Background: the filler neck of a brake fluid tank is closed by a hand-turned ring. The ring carries a level switch, which must stand still while the ring turns. Heights are from the neck's rim.

What it must do:
- Screw onto a 42 mm neck with a raised thread 44.7 mm across its crest, pitch 4 mm, 1.5 turns rising from −8.5 mm. The neck's shoulder is at −12.5 mm.
- Press a flat rubber ring, 43 mm across and 2 mm thick, down to 1.6 mm on the rim.
- Hold the switch's 25.7 mm hub, which snaps in from above. Its two catches are 27.1 mm across, with their tops at +2.4 mm. The switch's plate lies above +3.7 mm.
- Clear the switch's leg, 33.6 mm from the axis.
- Take 2 N·m from an oily hand.
- Survive brake fluid and −40 to 120 °C.
- 300,000 a year.

A threaded ring with a hole in its top lets the switch stay still. Black PP resists brake fluid, and it is flexible enough for the thread to be stripped off the mould's core without unscrewing. For that the thread is only 0.8 mm high, with sloping flanks. It still overlaps the neck's thread by 0.65 mm on each side.

The underside of the top lies at +1.6 mm once the seal is squeezed as asked. No stop holds the ring there, for its foot is still clear of the neck's shoulder. The hand sets the squeeze, by turning the ring a tenth of a turn (0.4 mm) after the seal lies on the rim and the threads' 1.5 mm of play is taken up. The 26 mm hole leaves the hub 0.15 mm of play all round. A recess 28 mm across under its edge thins the top to 1 mm there, and gives the catches a ledge at +2.6 mm.

Outside the ring is 53 mm across. At that radius 2 N·m is 75 N of grip, so twelve flutes, 8.5 mm wide and 1.8 mm deep, give oily fingers a hold. They run out at the top, so the mould opens straight.

The part in CadQuery (millimetres):

```python
"""Cap ring."""

import cadquery as cq

TANK_DRAFT = 1
CAP_PITCH = 4
CAP_TURNS = 1.5
THREAD_Z = -8.5
RING_THREAD = 0.8
FLANK_SHIFT = 1.28
RING_D, RING_Z, RING_TOP, FLUTES, FLUTE_Z, FLUTE_W, FLUTE_DEPTH = 53, -12, 3.6, 12, -9, 8.5, 1.8
RING_BORE = 45
RING_HOLE = 26
RING_WEB = 2


def thread(root_d, height, z):
    """The cap's thread, rising from z: outward on the neck, inward (a negative height) in the ring."""
    r, sunk, tip = root_d / 2, 0.3 if height > 0 else -0.3, 1 - abs(height) / 2
    helix = cq.Wire.makeHelix(CAP_PITCH, CAP_PITCH * CAP_TURNS, r, center=cq.Vector(0, 0, z))
    return (
        cq.Workplane("XZ")
        .polyline([(r - sunk, z - 1.15), (r + height + 0.05, z - tip), (r + height, z + tip), (r - sunk, z + 1.15)])
        .close()
        .sweep(cq.Workplane(obj=helix), isFrenet=True)
    )


r, under, hole = RING_D / 2, RING_TOP - RING_WEB, RING_HOLE / 2
cap = (
    cq.Workplane("XZ")
    .polyline([(hole, under + 1), (hole + 1, under + 1), (hole + 1, under), (RING_BORE / 2, under),
               (RING_BORE / 2 + 0.2, RING_Z), (r, RING_Z), (r - 0.3, -0.5), (r - 3.5, RING_TOP), (hole, RING_TOP)])
    .close()
    .revolve(360, (0, 0, 0), (0, 1, 0))
    # the inner corner under the web, then the outer bottom rim
    .edges(cq.selectors.RadiusNthSelector(2)).fillet(0.8)
    .edges(cq.selectors.RadiusNthSelector(-1)).fillet(0.8)
)

flute = (
    cq.Workplane("XY", origin=(0, 0, FLUTE_Z))
    .placeSketch(cq.Sketch().rect(2 * FLUTE_DEPTH, FLUTE_W).vertices().fillet(1.6))
    .extrude(RING_TOP - RING_Z, taper=-TANK_DRAFT)
    .val()
)
flutes = cq.Workplane("XY").polarArray(r, 0, 360, FLUTES).eachpoint(lambda place: flute.moved(place))

result = cap.cut(flutes).union(thread(RING_BORE, -RING_THREAD, THREAD_Z - FLANK_SHIFT))
```
